Beside a floor robot's left drive wheel, a lever carries a small wheel that is swung down to lift the robot over thresholds; 300,000 are needed a year. Taking the drive wheel's axle and the gearbox's flat face as datum, with angles from straight back over the top, the lever turns on a 16.75 mm glass-filled nylon journal that swells when damp; a 12-tooth pinion of module 0.8, shift +0.3, stands 32 mm away at 70 degrees, and a fixed 6.9 mm peg, 17.5 mm away on the same line, is there to end the travel. The small wheel's 4 mm pin must be 49.5 mm from the axle, at 194 degrees when folded and 304 when down; pulleys leave 6.8 mm beside the face, and the small wheel, centred 20.5 mm from it, carries 23 N, while the stalled motor gives 2.4 N m.

Only 6.8 mm is free for a lever that holds an overhung wheel. With 23 N acting 14 mm outside a 5.5 mm deep hole, the pin presses on the hole's edge with about 20 MPa whenever the robot stands on its legs. A plastic would creep and let the wheel lean, so the leg is pressed and sintered steel. It is a flat shape that leaves the die complete with its teeth. Steam blackening closes the pores against damp.

The plate is 5.5 mm thick. A collar 0.8 mm high round the bore runs 0.2 mm from the gearbox face. The 17 mm bore leaves 0.25 mm for the nylon journal to swell.

Twenty-five teeth on a 27.2 mm pitch radius cover the 110 degrees with some to spare. At stall they carry 2.4 N m/27.2 mm = 88 N.

A curved slot, 7.6 mm wide, runs over the fixed peg, and its ends are the stops. The arm tapers from 24 to 13 mm towards the pin, whose hole is reamed to 3.985 mm for a press fit. A hole of 3.96 mm would be too tight for this steel: 0.04 mm on a 4 mm pin pulls the rim of the hole with about 800 MPa, where sintered steel bears about 400, so the eye could crack as the pin goes in. The 0.015 mm that is left still grips the pin and brings the pull down to about 300 MPa.

CAD program (CadQuery, mm):

```python
"""Left leg, drawn with the small wheel's pin on the x axis; turned by 194 degrees about z it is folded.

z = 0 lies 2 inside the gearbox, whose flat face is at z = -2; the leg lies below that.
"""

import math
import cadquery as cq


def polar(r, angle, at=(0, 0)):
    return at[0] + r * math.cos(math.radians(angle)), at[1] + r * math.sin(math.radians(angle))


WALL = 2
TIP_PRESS = 0.015  # the reamed hole is so much smaller than the small wheel's pin; 0.04 could crack the sintered eye
SHIFT = 0.3
LEG_SECTOR = (0.8, 68)
JOURNAL_D = 17
LEG_L, LEG_ANGLE, LEG_SWING, LEG_MOTOR_ANGLE, LEG_Z, LEG_T = 49.5, 194, 110, 70, -8.5, 5.5
LEG_PEG_R = 17.5


def band(r0, r1, a0, a1):
    """A piece of a ring with round ends, from angle a0 to a1, as thick as the leg."""
    middle, end_r, half_way = (r0 + r1) / 2, (r1 - r0) / 2, (a0 + a1) / 2
    return (
        cq.Workplane("XY", origin=(0, 0, LEG_Z))
        .moveTo(*polar(r0, a0))
        .threePointArc(polar(r0, half_way), polar(r0, a1))
        .threePointArc(polar(end_r, a1 + 90, polar(middle, a1)), polar(r1, a1))
        .threePointArc(polar(r1, half_way), polar(r1, a0))
        .threePointArc(polar(end_r, a0 - 90, polar(middle, a0)), polar(r0, a0))
        .close()
        .extrude(LEG_T)
    )


def teeth(gear, shift, first, count):
    """A sector of so many involute teeth at 20 degrees, the first at that angle."""
    module, z = gear
    pressure, pitch = math.radians(20), module * z / 2
    base, tip, root = pitch * math.cos(pressure), pitch + module * (1 + shift), pitch - module * (1.25 - shift)
    backlash = 0.1

    def half(r):
        roll = math.acos(base / r)
        return math.degrees((math.pi / 2 + 2 * shift * math.tan(pressure) - backlash) / z + math.tan(pressure) - pressure - math.tan(roll) + roll)

    rise = [(r, half(r)) for r in (root, (root + tip) / 2, tip)]
    outline = cq.Workplane("XY", origin=(0, 0, LEG_Z)).moveTo(0, 0)
    for k in range(count):
        a = first + 360 * k / z
        up, down = [polar(r, a - h) for r, h in rise], [polar(r, a + h) for r, h in rise[::-1]]
        outline = outline.lineTo(*up[0]).threePointArc(up[1], up[2])
        outline = outline.lineTo(*down[0]).threePointArc(down[1], down[2])
    return outline.close().extrude(LEG_T)


def sector(gear, pinion_at, swing):
    """The teeth that a pinion at that angle meets while the sector turns through swing."""
    step = 360 / gear[1]
    count = math.ceil(swing / step) + 4
    return teeth(gear, -SHIFT, pinion_at - step * (count - 2.5), count)


pinion_at, top = LEG_MOTOR_ANGLE - LEG_ANGLE, LEG_Z + LEG_T
ends = (pinion_at - (LEG_SWING - 1.1), pinion_at - 1.1)

# the arm, tangent to the circles round the journal and the small wheel's pin
hub_r, eye_r = 12, 6.5
normal = math.degrees(math.acos((hub_r - eye_r) / LEG_L))
arm = (
    cq.Workplane("XY", origin=(0, 0, LEG_Z))
    .moveTo(*polar(hub_r, normal))
    .threePointArc((-hub_r, 0), polar(hub_r, -normal))
    .lineTo(*polar(eye_r, -normal, (LEG_L, 0)))
    .threePointArc((LEG_L + eye_r, 0), polar(eye_r, normal, (LEG_L, 0)))
    .close()
    .extrude(LEG_T)
)

web = band(LEG_PEG_R - 7.5, LEG_PEG_R + 7.5, *ends)
slot = band(LEG_PEG_R - 3.8, LEG_PEG_R + 3.8, *ends)  # its ends are the stops
collar = cq.Workplane("XY", origin=(0, 0, top)).circle((JOURNAL_D + 4.5) / 2).extrude(-WALL - 0.2 - top, taper=10)
journal = cq.Workplane("XY", origin=(0, 0, LEG_Z)).circle(JOURNAL_D / 2).extrude(-WALL - 0.2 - LEG_Z)
pin_hole = cq.Workplane("XY", origin=(LEG_L, 0, LEG_Z)).circle((4 - TIP_PRESS) / 2).extrude(LEG_T)

lever = (
    sector(LEG_SECTOR, pinion_at, LEG_SWING)
    .union(web)
    .union(arm)
    .cut(slot)
    .union(collar)
    .cut(journal)
    .cut(pin_hole)
)

result = lever
```
